This beam carries one side of a travelling bridge, indoors. Datum is its middle: x outward, y along, z up. Saddles support it at y = ±2,600; end plates close it at y = ±2,801. The rail's bed lies 150 above the middle, with 68 M8 screws at 80 pitch along x = 0. M6 screws hold the rail's pads on that line and the rack's pads on the inner wall at z = 97, at most 400 apart. Lifting sleeves, 76 across, cross it at y = ±700, z = 0. The outer wall takes switch plates (M5, y = ±2,250 ± 52, z = 114), a junction box (M4, y = −2,060 ± 72, z = −48), a cable clip (M5, y = 2,555, z = 54 ± 36) and lead clips (M4, y = −2,450 and −2,750, z = 72). Eight more M4 clips sit on top at x = 58, pitch 580. A moving 5.2 kN may sag it 1 mm. Twenty are needed yearly.

Sag decides the section. A 300 × 200 × 8 mm hollow section has a second moment of about 9.5×10⁷ mm⁴. Simply supported over 5,200 mm, it sags 5,200 × 5,200³ / (48 × 210,000 × 9.5×10⁷) = 0.8 mm, inside the limit. The closed shape also resists the twist from a rack on one wall.

S235 tube is sawn to 5,602 mm to fit between the end plates. The 76 mm sleeve holes go through both side walls, so a lifting bar can pass right across. Every screw is tapped straight into the 8 mm wall, which gives an M8 just over six threads and needs no nuts inside a closed beam. The rail's own holes are made last, through the pads once these are aligned, so they follow the rail and not the tube's straightness.

The model, in CadQuery:

```python
"""Left runway tube. Carries the X switches on its outer wall, and the clips of their leads."""

import cadquery as cq

T19 = 19.05


def grid(xs, ys):
    return [(x, y) for x in xs for y in ys]


def pair(a, x=0, y=0):
    return [(x - a, y), (x + a, y)]


def row(count, pitch):
    return [(k - (count - 1) / 2) * pitch for k in range(count)]


def rail_holes(pitch, length):
    return row(round(length / pitch), pitch)


BAY = 5200
HG30_PITCH = 80  # ISO 12090 size 30
RACK_SCREW_PITCH = 125
SHORT_RUN, LONG_RUN = [500, 1000], [1000, 1000]  # the racks on one pad
X_RACKS = SHORT_RUN + 2 * LONG_RUN
BOX_SCREWS = pair(72)
CLIP_SCREWS = pair(36)
TUBE_WALL = 8
TUBE_R = 16
COLUMN_L = 1820
FOOT_TOP = 80
CAP = (400, 440)
CAP_Z = FOOT_TOP + COLUMN_L
RUNWAY_W, RUNWAY_H, RUNWAY_L = 200, 300, BAY + CAP[1]
RUNWAY_TUBE_L = RUNWAY_L - 2 * T19
RUNWAY_Z = CAP_Z + 2 * T19 + RUNWAY_H / 2
RUNWAY_TOP = RUNWAY_Z + RUNWAY_H / 2
SLEEVE_D = 76
RUNWAY_SLEEVES = (-700, 700)
X_RAIL_L = 2700
X_RAIL_SCREWS = rail_holes(HG30_PITCH, 2 * X_RAIL_L)
X_PAD_L = 2 * X_RAIL_L // 3
RAIL_STATIONS = row(5, 400)
RACK_HOLD_Y = 11
X_RACK_BACK = RUNWAY_TOP - 64  # the teeth hang down
X_SWITCH_PLATES = (-2250, 2250)
X_SWITCH_Z = 2183
X_SWITCH_PLATE_SCREWS = pair(52, y=19)
ROOF_CLIPS, ROOF_CLIP_OUT = row(8, 580), 58  # the X switches' leads lie on the left runway, beside the rail
WALL_CLIPS = (2450, 2750)
WALL_CLIP_Z = 2160
X_BOX_AT, CLIP_AT = (2060, 2040), (-2555, 2142)  # on the left runway's outer wall: y, z in the robot's frame, where z starts at the floor and y runs against the tube's


def on(origin, normal=(0, 0, 1), along=(1, 0, 0)):
    """A workplane that looks along normal, with its own x along `along`."""
    return cq.Workplane(cq.Plane(origin, along, normal))


def top(z):
    return on((0, 0, z))


def holes(body, points, d, depth, face):
    return body.copyWorkplane(face).pushPoints(points).hole(d, depth)


def box_tube(w, h, wall, radius, length):
    """Hollow section along y, half to each side of the origin."""
    outer = cq.Workplane().box(w, length, h).edges("|Y").fillet(radius)
    inner = cq.Workplane().box(w - 2 * wall, length, h - 2 * wall).edges("|Y").fillet(radius - wall)
    return outer.cut(inner)


def rail_hold_downs(middle):
    """In the pad whose middle lies so far along the runway; they lie between the rail's screws."""
    return [(x + middle % HG30_PITCH, 0) for x in RAIL_STATIONS]


def rack_hold_downs(lengths):
    """Along a run of racks, from its middle: one near each end of a rack, and a third in the middle of a long one."""
    middles = [sum(lengths[:k]) + (length - sum(lengths)) / 2 for k, length in enumerate(lengths)]
    ends = [length / 2 - RACK_SCREW_PITCH for length in lengths]
    return [(middle + x, RACK_HOLD_Y) for middle, end, length in zip(middles, ends, lengths) for x in ((-end, 0, end) if length == max(X_RACKS) else (-end, end))]


def moved(points, x, y):
    """A hole pattern set down at x, y."""
    return [(x + px, y + py) for px, py in points]


X_RAIL_PADS = row(3, X_PAD_L)
X_RAIL_HOLD_DOWNS = [p for middle in X_RAIL_PADS for p in moved(rail_hold_downs(middle), middle, 0)]


def make_right_runway_tube():
    """Along y. The rail's screws are drilled and tapped into its wall through the bedded pads."""
    tube = box_tube(RUNWAY_W, RUNWAY_H, TUBE_WALL, TUBE_R, RUNWAY_TUBE_L)
    inner_wall = on((-RUNWAY_W / 2, 0, 0), (-1, 0, 0), (0, -1, 0))
    tube = holes(tube, grid(RUNWAY_SLEEVES, [0]), SLEEVE_D, None, inner_wall)
    roof = on((0, 0, RUNWAY_H / 2), (0, 0, 1), (0, 1, 0))
    tube = holes(tube, grid(X_RAIL_SCREWS, [0]), 8, 2 * TUBE_WALL, roof)
    tube = holes(tube, X_RAIL_HOLD_DOWNS, 6, 2 * TUBE_WALL, roof)
    return holes(tube, moved(rack_hold_downs(X_RACKS), 0, X_RACK_BACK - RUNWAY_Z), 6, 2 * TUBE_WALL, inner_wall)


part = make_right_runway_tube()
wall = on((RUNWAY_W / 2, 0, -RUNWAY_Z), (1, 0, 0), (0, 1, 0))
part = holes(part, [p for y in X_SWITCH_PLATES for p in moved(X_SWITCH_PLATE_SCREWS, -y, X_SWITCH_Z)], 5, 2 * TUBE_WALL, wall)
part = holes(part, [(-CLIP_AT[0], CLIP_AT[1] + z) for z, _ in CLIP_SCREWS], 5, 2 * TUBE_WALL, wall)
part = holes(part, moved(BOX_SCREWS, -X_BOX_AT[0], X_BOX_AT[1]), 4, 2 * TUBE_WALL, wall)
part = holes(part, [(-y, WALL_CLIP_Z) for y in WALL_CLIPS], 4, 2 * TUBE_WALL, wall)
part = holes(part, grid([ROOF_CLIP_OUT], ROOF_CLIPS), 4, 2 * TUBE_WALL, top(RUNWAY_H / 2))

result = part
```
